A copper hood at the mouth of a diffusion pump is cooled only by conduction. You are designing the link from the hood to a copper lug on the water-cooled wall. It also carries the hood's weight, about 0.2 kg. Radii are from the pump's axis and heights from the underside of the hood's flat top.

The hood's outside is a cone, 22.5 mm in radius at -3 and 41.8 mm at -35; the link is brazed to it. The lug has an upright flat face, 2.5 mm to one side of the radial centre plane, from radius 86.6 to the wall at 99 and from -3 down to -71. A clamp will press the link against this face; its two M5 bolts pass at radius 78, at heights -11 and -27.

Up to 10 W must flow with less than 15 K of drop along the link. Gas passes from above, so hide as little of the opening as possible. Vacuum, oil vapour. 300 a year.

Heat needs a large section, gas wants a narrow one seen from above. A flat bar on edge gives both: 5 mm thick and 32 mm high, in copper. Over a mean length of about 54 mm, 10 W costs 10 x 0.054 / (390 x 160e-6) = 9 K.

It is laser cut from 5 mm sheet, with no bends. The inner edge slopes at 31° to lie along the hood's cone, which gives a braze line 37 mm long. Across 5 mm the cone's curve leaves only about 0.14 mm of gap at most.

The outer end stops at radius 96, 3 mm short of the wall, so it never jams there. It overlaps the lug by 9.4 mm over the full height, about 300 mm² of contact.

Two 5.5 mm holes, 16 mm apart, pass the M5 bolts. Nickel plating protects the copper from the hot oil vapour.

CAD program (build123d, mm):

```python
"""Cold arm, drawn flat: x = 0 is the pump's axis and the outer end points to -x.

y runs up from the arm's mid-height, 19 mm below the underside of the hood's flat top.
COLD_Z (that underside) and ARM_TOP are heights above the pump's foot.
"""

from math import hypot
from build123d import *

COLD_Z = 458
COLD_T = 1.5
COLD_CAP = [(2.25, 0), (19, 0), (46, -45), (52.5, -46), (52.5, -57)]
ARM_T, ARM_H, ARM_END, ARM_TOP = 5, 32, 96, 455
BOLT_X, BOLT_PITCH, BOLT_HOLE = -78, 16, 5.5  # the nuts just flatten their spring washers, as the copper is soft

(r0, z0), (r1, z1) = COLD_CAP[1:3]
slope = (r1 - r0) / (z0 - z1)
top = r0 + (COLD_Z - ARM_TOP) * slope + COLD_T * hypot(1, slope)
with BuildPart() as part:
    with BuildSketch():
        Polygon((-ARM_END, -ARM_H / 2), (-top - ARM_H * slope, -ARM_H / 2), (-top, ARM_H / 2), (-ARM_END, ARM_H / 2), align=None)
        with Locations((BOLT_X, 0)), GridLocations(0, BOLT_PITCH, 1, 2):
            Circle(BOLT_HOLE / 2, mode=Mode.SUBTRACT)
    extrude(amount=ARM_T)

result = part.part
```
